An M3 cap screw, tightened to 0.5 N m, fastens a 4 mm plywood hull side to a 1.5 mm aluminium ear with a clinch nut in it. This part lets the joint stay tight although wood creeps under pressure. The hole in the plywood is 6.2 mm, the screw head 5.5 mm across, and the nut's shank sits in a 4.2 mm hole, 0.6 mm below the ear's face. The joints are visible from outside, in a dry hall, and 144 are needed a year.

The screw pulls with about 0.5 / (0.2 × 0.003) = 830 N. Straight onto plywood with a plain 3.4 mm hole, the head's small ring would press at over 50 MPa and sink in. So the force goes through metal: a flanged sleeve stands on the ear, and the head bears on the sleeve.

It is turned from 6061 bar. The body is 6 mm outside and 3.4 mm inside; at its chamfered end, the weakest section, 830 N gives 60 MPa. Only the ring outside the nut's 4.2 mm hole touches the ear, at about 92 MPa, which aluminium sheet bears. Below the flange it is 4 mm long, the same as the plywood, so the flange touches the wood without crushing it. Sheets sold as 4 mm vary by a few tenths, though, and on a thin one the flange would stand off and leave the rail loose. So each batch of plywood is measured first, and the body is made as long as the sheet is thick. The body's end is faced last, in the same setting as the flange's underside, to hold that length.

A flange 9 mm across and 1 mm thick covers the 6.2 mm hole and keeps the rail from pulling off over the sleeve.

CAD program (FreeCAD, mm):

```python
"""Rail sleeve, drawn upside down: z = 0 is the flange's outer face, under the screw head, and the end at the top stands on the ear."""

import FreeCAD as App
import Part
from FreeCAD import Vector

LEAD = 0.3  # lead-in chamfer
M3_CLEAR = 3.4
COLLAR_D, SLEEVE_FLANGE = 9, 1  # the flange's diameter and thickness
RAIL_T = 4
RAIL_SLEEVE = 6


def lathe_section(steps, bore=0, lead=LEAD):
    """Half the section of a turned piece along z. steps: (diameter, where it ends); both ends have a lead-in."""
    first, last = steps[0][0] / 2, steps[-1][0] / 2
    points, start = [(bore / 2, 0), (first - lead, 0), (first, lead)], 0
    for diameter, end in steps:
        if start > 0:
            points.append((diameter / 2, start))
        points.append((diameter / 2, end))
        start = end
    points[-1] = (last, start - lead)
    points += [(last - lead, start), (bore / 2, start), points[0]]
    return Part.Face(Part.makePolygon([Vector(x, 0, z) for x, z in points]))


RAIL_SLEEVE_STEPS = [(COLLAR_D, SLEEVE_FLANGE), (RAIL_SLEEVE, SLEEVE_FLANGE + RAIL_T)]
steps = RAIL_SLEEVE_STEPS
bore = M3_CLEAR

piece = lathe_section(steps, bore).revolve(Vector(0, 0, 0), Vector(0, 0, 1), 360)

result = piece
Part.show(result)
```
